We need the middle housing of a 60 mm square servo motor, 44.5 mm long between two end brackets. It holds the stator, carries its heat to the front bracket and takes 1.91 N m of torque, at up to about 100 °C.

From the front end: a bracket spigot of 52.97 enters for 3.6 mm. The stator, 54.08 across and 30 long, sits from 4 to 34 and has a key 3 wide on its −y side, reaching 28 from the axis. The rear bracket's spigot, 53.97 across, enters the far end by 2. Four M3 screws run right through at (−15.5, 26) and its quarter turns, and four M2.5 screws poke 2 mm into the rear end at (15.5, 26) and its quarter turns. M5 screw heads, 8.5 across, must be reached from behind at 24.75 by 24.75 in each corner. Four 1.7 mm wires leave in a rubber block through the +y side, 3 apart, centred at 41. Volume is 50,000 a year.

The section is the same from end to end, so I extrude it in 6063-T6, which conducts heat well, and saw it to length. The die gives the corner recesses, eight 3.8 mm screw ways and the key's groove, 3.3 wide. None of these needs drilling or broaching.

One boring operation cuts 53 mm for the first 4 mm and 54 mm for the rest. The step stops the stator, and both brackets centre in the same set-up. The stator is 0.08 oversize; at 150 °C the bore grows by 0.16, so it drops in and is gripped on cooling. When the motor is hot that grip weakens, and the key then takes the torque, only 1.91 / 0.0275 = 69 N. The wall over the groove is still 1.7 mm. A notch 14 wide, open at the rear end, lets the rubber block slide in with its wires already threaded.

CAD program (FreeCAD, mm):

```python
"""Frame. Its front end is at z = 14, so each z is 14 more than the brief's distance from that end."""

import math
import FreeCAD as App
import Part
from FreeCAD import Vector

WIDTH = 60
MOUNT_PCD = 70
RECESS_R, RIB_R = 5.3, 2  # corner recesses for the screw heads, and their edges
FRAME_Z0, FRAME_Z1 = 14, 58.5
PORT_X, PORT_Y = 15.5, 26  # a screw way on each side of each recess
FRAME_PORT_D = 3.8
LEAD_IN = 0.5
BORE_D = 54
FRONT_BORE_D = 53  # H7; the stator stops on the step to it
KEY_W, KEY_H, KEY_PLAY = 3, 1, 0.3  # a key on the yoke lies in a groove of the frame, and takes the torque however hot they run
STACK_Z0 = 18
NOTCH_W, NOTCH_Z, NOTCH_R, NOTCH_DEPTH = 14, 53, 2.25, 6


def polar(radius, degrees):
    return radius * math.cos(math.radians(degrees)), radius * math.sin(math.radians(degrees))


def pinwheel(x, y):
    """A point and its three copies, a quarter turn apart."""
    return [(x, y), (-y, x), (-x, -y), (y, -x)]


COVER_PORTS, FRAME_PORTS = pinwheel(PORT_X, PORT_Y), pinwheel(-PORT_X, PORT_Y)
MOUNT_HOLES = pinwheel(*polar(MOUNT_PCD / 2, 45))


def rounded_face(corners):
    """A face with square corners, given as (point, radius) in order; radius 0 leaves a corner sharp."""
    arcs = []
    for i, (point, radius) in enumerate(corners):
        back = (corners[i - 1][0] - point).normalize()
        ahead = (corners[(i + 1) % len(corners)][0] - point).normalize()
        middle = point + (back + ahead) * (radius * (1 - math.sqrt(0.5)))
        arcs.append((point + back * radius, middle, point + ahead * radius))
    edges = []
    for i, (start, middle, end) in enumerate(arcs):
        edges.append(Part.LineSegment(arcs[i - 1][2], start).toShape())
        if corners[i][1]:
            edges.append(Part.Arc(start, middle, end).toShape())
    return Part.Face(Part.Wire(edges))


def half_section(*points):
    """A closed outline of (radius, z) points, to be revolved about z."""
    # drawn on the -y side, so that the seam falls in the key's groove
    outline = [Vector(0, -radius, z) for radius, z in points]
    return Part.Face(Part.makePolygon(outline + outline[:1]))


def body_outline(z):
    """The body's square section with its four corner recesses."""
    side, recess = WIDTH / 2, MOUNT_HOLES[0][0] - RECESS_R
    corners = []
    for quarter in zip(pinwheel(side, recess), pinwheel(recess, recess), pinwheel(recess, side)):
        for (x, y), radius in zip(quarter, (RIB_R, RECESS_R, RIB_R)):
            corners.append((Vector(x, y, z), radius))
    return rounded_face(corners)


def key_outline(play=0):
    """The yoke's key, or with play the frame's groove for it."""
    x, y = (KEY_W + play) / 2, -(BORE_D / 2 + KEY_H + play)
    return rounded_face([(Vector(-x, y, 0), 0.4), (Vector(x, y, 0), 0.4), (Vector(x, 0, 0), 0.4), (Vector(-x, 0, 0), 0.4)])


def notch_outline(y):
    """The notch for the power outlet, open at the frame's rear end; it faces the axis."""
    x = NOTCH_W / 2
    return rounded_face([
        (Vector(-x, y, NOTCH_Z), NOTCH_R), (Vector(x, y, NOTCH_Z), NOTCH_R),
        (Vector(x, y, FRAME_Z1), 0), (Vector(-x, y, FRAME_Z1), 0)])


bore, front, c = BORE_D / 2, FRONT_BORE_D / 2, LEAD_IN
frame = body_outline(FRAME_Z0).extrude(Vector(0, 0, FRAME_Z1 - FRAME_Z0))
frame = frame.cut(half_section(
    (0, FRAME_Z0), (front + c, FRAME_Z0), (front, FRAME_Z0 + c), (front, STACK_Z0), (bore, STACK_Z0), (bore, FRAME_Z1 - c),
    (bore + c, FRAME_Z1), (0, FRAME_Z1)).revolve(Vector(0, 0, 0), Vector(0, 0, 1), 360))
frame = frame.cut(key_outline(KEY_PLAY).extrude(Vector(0, 0, FRAME_Z1)))
for x, y in COVER_PORTS + FRAME_PORTS:
    frame = frame.cut(Part.makeCylinder(FRAME_PORT_D / 2, FRAME_Z1 - FRAME_Z0 + 2, Vector(x, y, FRAME_Z0 - 1)))
frame = frame.cut(notch_outline(WIDTH / 2).extrude(Vector(0, -NOTCH_DEPTH, 0)))

result = frame.removeSplitter()
Part.show(result)
```
